Housing between a robot's main arm and forearm. Datum: J3 axis along y, z up, mm.

J3 reducer: face y=-170, spigot 265, 82 deep, 16 M12 on 295. Its motor: face y=-60, pilot 114.3, 4 M12 on 200.
J4 reducer, axis (-225,0): face z=-256, spigot 240, 52 deep, 12 M10 on 276.
Motor plate: face z=-130; M8 at (-296,62) (-294,205) (-275,290) (-104,325) (-108,198) (-134,50) (-170,-74) (-257,-76); 8 mm dowels (-294,250) (-140,14).
J4 train, in oil, 82° from x: gear 140 across on the axis; idler 165, 147.5 out, seat z=-196, pilot 16, two M8 48 apart; pinion 80, 265 out. J5 idler: 73 at (-242,69).
Hood, M6: (-311,254,-228) (-170,347,-151.5) (40,347,-151.5) (-220,347,-208).
Junction, M6: (-15,-46,-145) (-15,306,-145); plugs 34 through (-15,10) (-15,52) (-15,94).
Conduit bracket, M8: (-247,-156,-241) (-219,-156,-241).
Buffers, M8: (-121.5,-243,-181) facing +x, 9.5° up; (-165,-243,-152.9) facing up, 11.5° towards -x.
Earth lug, M6: (-104,-20,-132). Plugs, M10: J4 oil (-204,201,-218) (-188,290,-218), J3 grease (0,-60,104).

Peaks: 12.25 kN m at J3, 4 at J4. 200 yearly.

Two large reducers at right angles, a motor wall and an oil-tight gear room have to hold their places to each other. One casting does that without joints. Ductile iron takes the reversing load, and at 200 a year sand moulds with cores suit the closed rooms.

At J3's peak each of the 16 screws sees 12 250 / 0.1475 / 16 = 5.2 kN of shear, which the clamped iron face carries by friction. The J3 motor stands on a 25 mm wall that also closes the reducer's grease room. The motor's four M12 threads go right through it, so the screws are set with locking compound and the flange on liquid gasket. A thick web joins the two reducer seats, and two windows lighten it.

The gear room is a tray under the motor plate, shaped round the gears; the idler's pilot is a blind hole, so no oil leaks there. Behind it a 13 mm deck carries the harness junction.

The hood touches only small milled pads; the raw skin stays back from it.

CAD program (build123d, mm):

```python
"""Elbow housing."""

import math
from functools import cache
from typing import NamedTuple
from build123d import *

X, Y, Z = Vector(1, 0, 0), Vector(0, 1, 0), Vector(0, 0, 1)
UP = (Align.CENTER, Align.CENTER, Align.MIN)
CUT = Mode.SUBTRACT
ELBOW_OFFSET = 225
STOCK = 3  # on cast faces that are machined
SHEET = 2
COVER_GAP = 3
PITCH = {3: 0.5, 5: 0.8, 6: 1, 8: 1.25, 10: 1.5, 12: 1.75, 16: 2, 20: 2.5}
KEYS = {16: (5, 5, 3), 20: (6, 6, 3.5), 22: (6, 6, 3.5), 42: (12, 8, 5), 45: (12, 8, 5), 80: (12, 8, 5)}  # shaft: key's width, height, depth in the shaft


def polar(radius, angle):
    return radius * math.cos(math.radians(angle)), radius * math.sin(math.radians(angle))


def frame(at, z=Z, x=None):
    """A place whose z points along z."""
    z = Vector(z).normalized()
    return Plane(Vector(at), x_dir=x or (X - z * z.X if abs(z.X) < 0.99 else Y), z_dir=z).location


def up(height):
    return Pos(0, 0, height)


def turn(angle):
    return Rot(0, 0, angle)


OVER = Rot(180, 0, 0)


class Bolts(NamedTuple):
    """A circle of screws."""
    count: int
    size: int
    circle: float
    start: float = 0
    omit: tuple = ()

    def on(self, place=Location()):
        return [place * Pos(*polar(self.circle / 2, self.start + 360 * k / self.count)) for k in range(self.count) if k not in self.omit]


def outline(*corners):
    """A face through corners (u, v) or (u, v, radius)."""
    with BuildSketch() as sketch:
        Polygon(*[c[:2] for c in corners], align=None)
        for u, v, radius in (c for c in corners if len(c) > 2):
            fillet(sketch.vertices().sort_by_distance((u, v, 0))[0], radius)
    return sketch.sketch


def oblong(u, v, width, height, radius=0, angle=0):
    """A rectangle about (u, v); a slot if its radius is half its width."""
    with BuildSketch() as sketch:
        with Locations(Pos(u, v) * turn(angle)):
            if 2 * radius >= min(width, height):
                SlotOverall(max(width, height), min(width, height), rotation=90 * (height > width))
            elif radius:
                RectangleRounded(width, height, radius)
            else:
                Rectangle(width, height)
    return sketch.sketch


def slab(face, place, start, end, mode=Mode.ADD):
    """Extrudes a face that is drawn on a place, from start to end along that place's z."""
    extrude(place * up(start) * face, amount=abs(end - start), dir=Plane(place).z_dir * math.copysign(1, end - start), mode=mode)


def along_x(face, x0, x1, mode=Mode.ADD):
    """The face is drawn in y and z."""
    slab(face, Plane.YZ.location, x0, x1, mode)


def along_y(face, y0, y1, mode=Mode.ADD):
    """The face is drawn in x and z."""
    slab(face, Plane.XZ.location, -y0, -y1, mode)


def along_z(face, z0, z1, mode=Mode.ADD):
    slab(face, Location(), z0, z1, mode)


def rod(d, start, end, *places, mode=Mode.ADD):
    """A cylinder from start to end along the z of each place."""
    with Locations(*[place * up(min(start, end)) for place in places or [Location()]]):
        Cylinder(d / 2, abs(end - start), align=UP, mode=mode)


def spun(*corners, place=Location(), mode=Mode.ADD):
    """Revolves corners (radius, z) or (radius, z, fillet) about the z of a place."""
    revolve(place * Plane.XZ.location * outline(*corners), Plane(place).location.z_axis, mode=mode)


class Drilling(NamedTuple):
    """A hole whose mouth lies at a place, with z pointing out of it."""
    place: Location
    d: float
    depth: float
    pitch: float = 0  # tapped
    sink: float = 0  # countersunk
    reamed: bool = False


def tapped(places, size, depth, pitch=None):
    return [Drilling(place, size, depth, pitch or PITCH[size]) for place in places]


def drilled(places, d, depth, sink=0, reamed=False):
    return [Drilling(place, d, depth, 0, sink, reamed) for place in places]


def zero_mark(place):
    """A dimple that lines up with its fellow across a joint. The two give the motor's turn, and its absolute encoder the rest."""
    return drilled([place], 3, 2)


def drill(holes):
    tools = [Solid.make_cylinder(h.d / 2, h.depth + 2).moved(h.place * up(-h.depth)) for h in holes]
    add(tools, mode=CUT)
    if cones := [Solid.make_cone(h.d / 4, h.sink / 2 + 0.5, h.sink / 2 + 0.5 - h.d / 4).moved(h.place * up(h.d / 4 - h.sink / 2)) for h in holes if h.sink]:
        add(cones, mode=CUT)


class Seat(NamedTuple):
    """A milled round face, bore or counterbore: its floor lies at a place, with z toward the spindle. What lies within inner is left alone."""
    place: Location
    d: float
    depth: float
    inner: float = 0
    fit: bool = False  # H7, with a lead-in chamfer


class Flat(NamedTuple):
    """A milled flat field, length along the x of its place."""
    place: Location
    length: float
    width: float
    depth: float = STOCK + 1


LEAD_IN, CUTTER_CORNER = 1, 10


def mill(cuts):
    for cut in cuts:
        if isinstance(cut, Flat):
            slab(oblong(0, 0, cut.length, cut.width, CUTTER_CORNER), cut.place, 0, cut.depth, CUT)
        else:
            r, top = cut.d / 2, cut.depth
            mouth = [(r, top - LEAD_IN), (r + LEAD_IN, top)] if cut.fit else [(r, top)]
            spun((cut.inner / 2, 0), (r, 0), *mouth, (cut.inner / 2, top), place=cut.place, mode=CUT)


class Key(NamedTuple):
    """A parallel key on the +x side of a shaft along z."""
    shaft: int
    z: float
    length: float

    def floor(self):
        return frame((self.shaft / 2 - KEYS[self.shaft][2], 0, self.z), X, Z)


class Teeth(NamedTuple):
    module: float
    count: int

    @property
    def backlash(self):
        """Each tooth is so much thinner than half the pitch."""
        return 0.02 * self.module

    @property
    def radius(self):
        return self.module * self.count / 2

    @property
    def tip(self):
        return 2 * (self.radius + self.module)


class Motor(NamedTuple):
    """Flange face on z = 0, shaft toward -z, plugs toward +x."""
    name: str
    square: float
    flange: float
    pilot: float
    bolts: Bolts
    shaft: int
    reach: float  # of the shaft
    end_screw: int
    key: Key
    stator: float  # where each part ends
    brake: float
    encoder: float
    rotor: float  # diameter
    plug_reach: float

    def plugs(self):
        """The mouths of the power plug and of the signal plug."""
        return [frame((self.plug_reach, y, self.brake + 17), X) for y in (-22, 22)]


MAIN_MOTOR = Motor("AC servo motor 180 frame, IP67, 400 V 7.5 kW, 48 N m at 1500 rpm, 128 N m and 3000 rpm at most, with shaft seal, 24 V 110 N m brake, thermal protector and absolute encoder",
                   180, 18, 114.3, Bolts(4, 12, 200, 45), 42, 79, 12, Key(42, -45, 56), 225, 305, 345, 104, 66)


class Reducer(NamedTuple):
    """Output face on z = 0, the rest below it."""
    name: str
    outside: float
    flange: tuple  # depth of its two faces
    spigot: float
    length: float
    carrier: float
    case_bolts: Bolts
    sunk: bool  # the case screws lie in counterbores
    output_bolts: Bolts
    sleeve: float  # the input's journal
    ratio: float
    neck: float = 0  # of the case in front of its flange, if that differs from the spigot

    def screw_seat(self):
        return -self.flange[0] - self.sunk * (self.case_bolts.size + 1)

    def o_ring(self):
        return up(-self.flange[1] - 12)

    def o_ring_bore(self):
        return self.spigot - 6


R2 = Reducer("cycloidal reducer 395 mm, 7000 N m, ratio 159", 395, (35, 75), 340, 170, 300, Bolts(20, 12, 370, 9), False, Bolts(18, 16, 180), 66, 159)
R3 = Reducer("cycloidal reducer 325 mm, 4900 N m, ratio 180", 325, (8, 55), 265, 137, 240, Bolts(16, 12, 295, 11.25), True, R2.output_bolts, 66, 180)
R4 = Reducer("hollow cycloidal reducer 310 mm, 1600 N m, ratio 56", 310, (5, 48), 240, 100, 205, Bolts(12, 10, 276, 15), True, Bolts(10, 12, 160), 80, 56)
SPUR, J4_TEETH, J4_IDLER_TEETH, J5_IDLER_TEETH, IDLER_TEETH = (Teeth(2.5, count) for count in (30, 54, 64, 27, 38))
IDLER_PILOT = 16
IDLER_PILOT_LENGTH = 8
IDLER_FOOT = 68
IDLER_FOOT_WIDTH = 27
IDLER_FOOT_SPOTS = [Pos(0, v) for v in (-24, 24)]


def idler_pilots(seats):
    depth = IDLER_PILOT_LENGTH + 1
    return [Seat(seat * up(-depth), IDLER_PILOT, depth, 0, True) for seat in seats]


def idler_threads(seats):
    return tapped([seat * spot for seat in seats for spot in IDLER_FOOT_SPOTS], 8, 14)


ARM_INNER, CARRIER_RECESS = -220, 5
OUTPUT_Y = ARM_INNER - CARRIER_RECESS


def on_y(x, y, z, way=-1):
    return frame((x, y, z), Y * way, X)


ELBOW_RADIUS, ELBOW_BOTTOM, WEB_INNER, WEB_RING, WEB_RING_CENTRE = 152, -256, -94, 175, (-4, 7)
FOREARM_AXIS = Pos(-ELBOW_OFFSET, 0, 0)
J3_OUTPUT, J3_MOTOR_Y = on_y(0, OUTPUT_Y, 0), -60
J3_MOTOR = on_y(0, J3_MOTOR_Y, 0, 1)
J4_OUTPUT = FOREARM_AXIS * up(ELBOW_BOTTOM - R4.flange[1]) * OVER
WEB = [(-385, ELBOW_BOTTOM - STOCK), (-70, ELBOW_BOTTOM - STOCK), (-20, -168, 60), (0, -160), (0, 0), (-76, 165), (-170, 112, 400), (-310, -48, 700), (-385, -160)]
WEB_WINDOWS = [[(-226, 6, 14), (-196, -14, 10), (-238, -126, 12), (-322, -130, 16)], [(-184, -8, 6), (-166, -82, 6), (-204, -90, 6)]]
WEB_BOSSES = [(-186, 62), (-224, 26), (-190, 20)]
GEAR_FLOOR, GEARBOX_BOTTOM, GEARBOX_TOP, DECK_TOP, DECK = -196, -218, -130, -145, 13
DECK_KNEE, DECK_TAIL = 55, -115  # behind the knee the deck rises to its tail
J3_BACK = 146
J3_BACK_Y = -72
GEARBOX_REAR, GEARBOX_KNEE, GEARBOX_PAD = (-154, -88), (-98, 110), (7, 12)  # its near and far corner; the corner between them; the inset and corner radius of the pad for the motor plate
ROW_ANGLE, J5_IDLER_REACH = 82, SPUR.radius + J5_IDLER_TEETH.radius  # the row of wrist motors, from +x
J4_IDLER_REACH = J4_TEETH.radius + J4_IDLER_TEETH.radius
ROW_STEP = (J4_IDLER_REACH + J4_IDLER_TEETH.radius + SPUR.radius) / 2
J5_IDLER_ANGLE = math.degrees(math.acos(ROW_STEP / 2 / J5_IDLER_REACH))
ROW = [FOREARM_AXIS * Pos(*polar(k * ROW_STEP, ROW_ANGLE)) for k in range(3)]  # J6, J5 and J4
J4_IDLER_SPOT, J5_IDLER_SPOT = FOREARM_AXIS * Pos(*polar(J4_IDLER_REACH, ROW_ANGLE)), FOREARM_AXIS * Pos(*polar(J5_IDLER_REACH, ROW_ANGLE + J5_IDLER_ANGLE))
J4_IDLER_SEAT = J4_IDLER_SPOT * up(GEAR_FLOOR) * turn(ROW_ANGLE)
HOOD_FRONT = -313
HOOD_REAR = 140
HOOD_NEAR = -91
HOOD_FAR = 349
NEAR_CHAMFER = 43
FAR_CHAMFER = 70
PLATE_SCREWS = [(-296, 62), (-294, 205), (-275, 290), (-104, 325), (-108, 198), (-134, 50), (-170, -74), (-257, -76)]
PLATE_DOWELS = [(-294, 250), (-140, 14)]
HOOD_LUG_SCREW = frame((HOOD_FRONT, 254, -228), -X)
HOOD_FAR_SCREWS = [*[on_y(x, HOOD_FAR, DECK_TOP - DECK / 2, 1) for x in (-170, 40)], on_y(-220, HOOD_FAR, GEARBOX_BOTTOM + 10, 1)]
HOOD_SCREWS, HOOD_PAD_LENGTH, HOOD_LUG_HEIGHT = [HOOD_LUG_SCREW, *HOOD_FAR_SCREWS], 24, 24
HOOD_LUG_PAD = Flat(HOOD_LUG_SCREW * up(-SHEET), HOOD_PAD_LENGTH + 2 * CUTTER_CORNER, HOOD_LUG_HEIGHT + 2)  # in line with the motor plate's front edge
HOOD_FAR_PADS = [Flat(place * up(-SHEET), HOOD_PAD_LENGTH + 2 * CUTTER_CORNER, 22) for place in HOOD_FAR_SCREWS]  # the casting stands on these three while the J3 seat is cut
ELBOW_JUNCTION = Pos(-15, 130, DECK_TOP) * turn(90)
ELBOW_JUNCTION_SIZE = (330, 90, 40)
ELBOW_JUNCTION_SCREWS = [ELBOW_JUNCTION * Pos(way * (ELBOW_JUNCTION_SIZE[0] / 2 + 11), 0) for way in (1, -1)]
HARNESS_SOCKETS = [ELBOW_JUNCTION * Pos(u, 0) * OVER for u in (-120, -78, -36)]  # they hang through a slot in the deck, each with a key of its own
ELBOW_EARTH = Pos(-104, -20, GEARBOX_TOP - 2)
J4_PLUGS = [place * up(GEARBOX_BOTTOM) * OVER for place in (J4_IDLER_SPOT * Pos(0, 55), ROW[2] * Pos(0, 28))]  # oil in and out
J3_PLUG = J3_MOTOR * Pos(0, -104)  # grease goes in through the arm, through the reducer and out here
STOP_END = -266
BUFFERS = [frame((-121.5, STOP_END + 23, -181), X * 6 + Z), frame((-165, STOP_END + 23, -152.9), Z * 49 - X * 10)]  # each meets the main arm a degree past its end of J3's range
ELBOW_BRACKET = on_y(-215, -ELBOW_RADIUS - 4, -241)
ELBOW_BRACKET_SCREWS = [ELBOW_BRACKET * Pos(u, 0) for u in (-32, -4)]
ELBOW_MILLING = [
    Seat(FOREARM_AXIS * up(ELBOW_BOTTOM) * OVER, 2 * ELBOW_RADIUS + 40, STOCK + 1, 220),
    Seat(J4_OUTPUT * up(-R4.length - 2), R4.spigot, R4.length + 2 - R4.flange[1], 196, True),
    Seat(J4_IDLER_SEAT, IDLER_FOOT + 14, STOCK + 1),
    Seat(J3_OUTPUT * up(-R3.flange[1]), 336, STOCK + 1, 245),
    Seat(J3_OUTPUT * up(-R3.length - 2), R3.spigot, R3.length + 2 - R3.flange[1], 220, True),
    Seat(J3_MOTOR, 250, STOCK + 1, 96),
    Seat(J3_MOTOR * up(-8), MAIN_MOTOR.pilot, 8, 0, True)]
ELBOW_CLAMPS = [
    *tapped([on_y(x, -ELBOW_RADIUS - 8, z) for x, z in WEB_BOSSES], 10, ELBOW_RADIUS + 8 + WEB_INNER),
    *drilled([Pos(44, y, DECK_TOP) for y in (-45, 130, 310)], 8, DECK)]  # drains
ELBOW_PILOTS = idler_pilots([J4_IDLER_SEAT])
ELBOW_HOLES = [
    *tapped(R4.case_bolts.on(J4_OUTPUT * up(-R4.flange[1])), 10, 22), *tapped(R3.case_bolts.on(J3_OUTPUT * up(-R3.flange[1])), 12, 26),
    *tapped(MAIN_MOTOR.bolts.on(J3_MOTOR), 12, 25),
    *tapped([Pos(x, y, GEARBOX_TOP) for x, y in PLATE_SCREWS], 8, 20), *drilled([Pos(x, y, GEARBOX_TOP) for x, y in PLATE_DOWELS], 8, 14, reamed=True),
    *idler_threads([J4_IDLER_SEAT]),
    *tapped([place * up(-SHEET) for place in HOOD_SCREWS], 6, 14), *tapped(ELBOW_JUNCTION_SCREWS, 6, DECK), *tapped([ELBOW_EARTH], 6, 11), *tapped(ELBOW_BRACKET_SCREWS, 8, 18), *tapped(BUFFERS, 8, 16),
    *tapped(J4_PLUGS, 10, GEAR_FLOOR - 3 - GEARBOX_BOTTOM), *tapped([J3_PLUG], 10, J3_MOTOR_Y - OUTPUT_Y - R3.length - 3),
    *zero_mark(Pos(0, -160, 164)), *zero_mark(FOREARM_AXIS * turn(135) * frame((ELBOW_RADIUS, 0, ELBOW_BOTTOM + 8), X)),
    *tapped([frame((-388, y, z), -X) for y in (-66, 66) for z in (-240, -192)] + [on_y(-310, -142, z) for z in (-214, -174)] + [on_y(-190, -ELBOW_RADIUS - 6, z) for z in (-128, -98)], 10, 16)]


def hood_line(inset, rear):
    """Round the front of the wrist motors' hood, so far inside its outer faces."""
    front, near, far, cut = HOOD_FRONT + inset, HOOD_NEAR + inset, HOOD_FAR - inset, inset * (2 - math.sqrt(2))
    return [(rear[0], near), (front + NEAR_CHAMFER - cut, near), (front, near + NEAR_CHAMFER - cut), (front, far - FAR_CHAMFER + cut), (front + FAR_CHAMFER - cut, far), (rear[1], far)]


def gearbox_plan(inset=SHEET + COVER_GAP, corner=6):
    return outline(*[(*p, corner) for p in (*hood_line(inset, GEARBOX_REAR), GEARBOX_KNEE)])


@cache
def elbow_casting():
    with BuildPart() as elbow:
        axis = on_y(0, 0, 0, 1)
        with BuildSketch(Plane.XY.offset(ELBOW_BOTTOM - STOCK)):
            with Locations(FOREARM_AXIS):
                Circle(ELBOW_RADIUS)
            add(outline((-ELBOW_OFFSET, -ELBOW_RADIUS), (10, -ELBOW_RADIUS), (10, WEB_INNER), (-ELBOW_OFFSET, WEB_INNER)))
        extrude(amount=450)
        along_y(outline(*WEB), -200, 200, Mode.INTERSECT)
        along_x(outline((10, -150), (WEB_INNER, -40), (WEB_INNER, 200), (200, 200), (200, -150)), -400, 20, CUT)
        along_z(outline(*hood_line(-COVER_GAP, (20, 20))), GEARBOX_TOP - 2, 200, CUT)
        for window in WEB_WINDOWS:
            along_y(outline(*window), -200, WEB_INNER + 2, CUT)
        face = OUTPUT_Y + R3.flange[1] - STOCK
        rod(328, face, -ELBOW_RADIUS + 2, axis)
        spun((0, -ELBOW_RADIUS + 1), (WEB_RING, -ELBOW_RADIUS + 1), (WEB_RING, WEB_INNER - 1, 6), (0, WEB_INNER - 1), place=on_y(WEB_RING_CENTRE[0], 0, WEB_RING_CENTRE[1], 1))
        along_y(outline((-120, DECK_TOP - 1), (DECK_KNEE, DECK_TOP - 1), (120, DECK_TAIL - DECK), (120, 120, 119), (-120, 120, 119)), WEB_INNER - 3, J3_MOTOR_Y - 1)
        rod(240, J3_MOTOR_Y - 1, J3_MOTOR_Y + STOCK, axis)
        rod(2 * J3_BACK, WEB_INNER - 2, J3_BACK_Y, axis)
        along_z(gearbox_plan(), GEARBOX_BOTTOM, GEARBOX_TOP - 2)
        along_z(gearbox_plan(*GEARBOX_PAD), GEARBOX_TOP - 2, GEARBOX_TOP + STOCK)
        inside = SHEET + COVER_GAP
        deck = [(-150, DECK_TOP), (DECK_KNEE, DECK_TOP), (HOOD_REAR - SHEET, DECK_TAIL)]
        along_y(outline(*deck, *[(x, z - DECK) for x, z in deck[::-1]]), WEB_INNER - 4, HOOD_FAR - inside)
        slab(oblong(0, 0, HOOD_PAD_LENGTH, HOOD_LUG_HEIGHT, 4), HOOD_LUG_PAD.place, -30, STOCK)
        for pad in HOOD_FAR_PADS:
            slab(oblong(0, 0, HOOD_PAD_LENGTH, DECK, 3), pad.place, -COVER_GAP - 1, STOCK)
        rod(30, -ELBOW_RADIUS - 8, -ELBOW_RADIUS + 4, *[on_y(x, 0, z, 1) for x, z in WEB_BOSSES])
        along_y(oblong(-190, -113, 22, 54, 11), -ELBOW_RADIUS - 6, -ELBOW_RADIUS + 4)
        along_y(oblong(-310, -194, 30, 70, 15), -142, -100)
        along_y(oblong(-233, -243, 60, 32, 8), -ELBOW_RADIUS - 4, -130)
        for y in (-66, 66):
            along_x(oblong(y, -214, 28, 78, 14), -388, -340)
        along_y(outline((-200, -198, 8), (-117, -208), (-126, -154, 4), (-141, -148, 4), (-190, -158, 8)), STOP_END, -ELBOW_RADIUS + 4)  # the J3 stop
        spun((0, ELBOW_BOTTOM - STOCK), (R4.spigot / 2 - STOCK, ELBOW_BOTTOM - STOCK), (R4.spigot / 2 - STOCK, GEARBOX_TOP - 32, 22), (0, GEARBOX_TOP - 32), place=FOREARM_AXIS, mode=CUT)
        for d, place in ((J4_IDLER_TEETH.tip + 8, J4_IDLER_SPOT), (SPUR.tip + 20, ROW[2]), (J5_IDLER_TEETH.tip + 14, J5_IDLER_SPOT)):
            rod(d, GEAR_FLOOR - 3, GEARBOX_TOP + STOCK, place, mode=CUT)
        rod(J4_TEETH.tip + 7, GEARBOX_BOTTOM, GEARBOX_TOP + STOCK, ROW[0], mode=CUT)
        slab(oblong(0, 0, IDLER_FOOT_WIDTH + 7, IDLER_FOOT + 6, 12), J4_IDLER_SEAT, -4, STOCK)
        floor, pilot = OUTPUT_Y + R3.length + 3, MAIN_MOTOR.pilot / 2 - STOCK
        spun((0, -200), (R3.spigot / 2 - STOCK, -200), (R3.spigot / 2 - STOCK, floor - 1), (110, floor - 1), (108, floor), (pilot, floor), (pilot, 0), (0, 0), place=axis, mode=CUT)
        slab(oblong(0, 0, 130, 46, 23), HARNESS_SOCKETS[1], -1, DECK + 1, CUT)
    return elbow.part


with BuildPart() as elbow:
    add(elbow_casting())
    mill([*ELBOW_MILLING, *ELBOW_PILOTS, HOOD_LUG_PAD, *HOOD_FAR_PADS])
    along_z(gearbox_plan(*GEARBOX_PAD), GEARBOX_TOP, GEARBOX_TOP + STOCK, CUT)
    drill(ELBOW_CLAMPS + ELBOW_HOLES)

result = elbow.part
```
